- One of two side plates of a box that holds a small gearmotor on a wooden toy's tower. It sets the distance between the tower and the box's front.
- Datum: the motor's output shaft, which runs from tower to front.
- Gearmotor: 18.8 mm thick along the shaft. It must not be squeezed, and should shift less than 0.5 mm. The motor's body ends 50.8 mm below the shaft.
- Tower and front: each has two upright slots for this plate, 10 mm long and 2.5 mm wide, through 2.5 mm sheet, centred 1.5 mm above and 33.5 mm below the shaft. The slots have crush ribs at their ends.
- Lid: 2.5 mm thick, its top 16 mm above the shaft, with a tab 10 mm wide over the middle of this plate.
- The top of a fence is 59.7 mm below the shaft.
- Load: 0.02 N·m from a stalled motor. Pushed together by children.
- 20,000 a year.

The dimension that matters is the one between tower and front. I make it 19.2 mm, which gives the 18.8 mm gearbox 0.4 mm of play.

The slots ask for 2.5 mm thickness, and laser-cut plywood of that gauge holds the width to about 0.1 mm. Both long edges carry two tabs, 10 mm wide and 2.5 mm long, that end flush in the tower and the front. Their corners are chamfered 0.4 mm. The plate is symmetrical about its centre line, so one piece serves both sides and either edge can go to the tower.

It runs from the lid's top, 16 mm above the shaft, to 50.5 mm below, which covers all but the last 0.3 mm of the motor's body and stays 9 mm off the fence. The lid drops into an open notch 2.5 mm deep, where two small ribs pinch its tab.

The model, in build123d:

```python
"""Box side."""

from build123d import *

SHEET = 2.5  # basswood craft plywood; set to each batch's measured thickness
GRIP = 0.02
SLOT = SHEET - GRIP
RIB_H, RIB_W = 0.12, 0.6
TAB = 10
NOTCH = TAB + GRIP  # an open notch grips by its ribs alone
LEAD_IN = 0.4  # chamfer on the corners of tabs
BOX_TOP = 16
BOX_BOTTOM = -50.5
BOX_DEEP = 19.2
BOX_TABS = (1.5, -33.5)
ON_BASE = (Align.CENTER, Align.MIN)


def tab(width, length=SHEET):
    """Corners of a tab that stands up from the origin, with its lead-in."""
    side, tip, neck = width / 2, width / 2 - LEAD_IN, length - LEAD_IN
    return (-side, 0), (side, 0), (side, neck), (tip, length), (-tip, length), (-side, neck)


def mortise(width, thickness=SLOT):
    """Corners of the slot for a tab of that width, along y, with a crush rib at each end."""
    side, end = thickness / 2, (width - GRIP) / 2
    half = [(-side, -end), (-RIB_W / 2, -end), (0, RIB_H - end), (RIB_W / 2, -end), (side, -end)]
    return *half, *[(-x, -y) for x, y in half]


with BuildPart() as side:
    with BuildSketch():
        with Locations((0, BOX_BOTTOM)):
            Rectangle(BOX_DEEP, BOX_TOP - BOX_BOTTOM, align=ON_BASE)
        with Locations(*[(0, y) for y in BOX_TABS]), PolarLocations(BOX_DEEP / 2, 2):
            Polygon(*tab(TAB), align=None, rotation=-90)
        with Locations((0, BOX_TOP - SHEET / 2)):
            Polygon(*mortise(NOTCH, SHEET), align=None, rotation=90, mode=Mode.SUBTRACT)
    extrude(amount=SHEET)

result = side.part
```
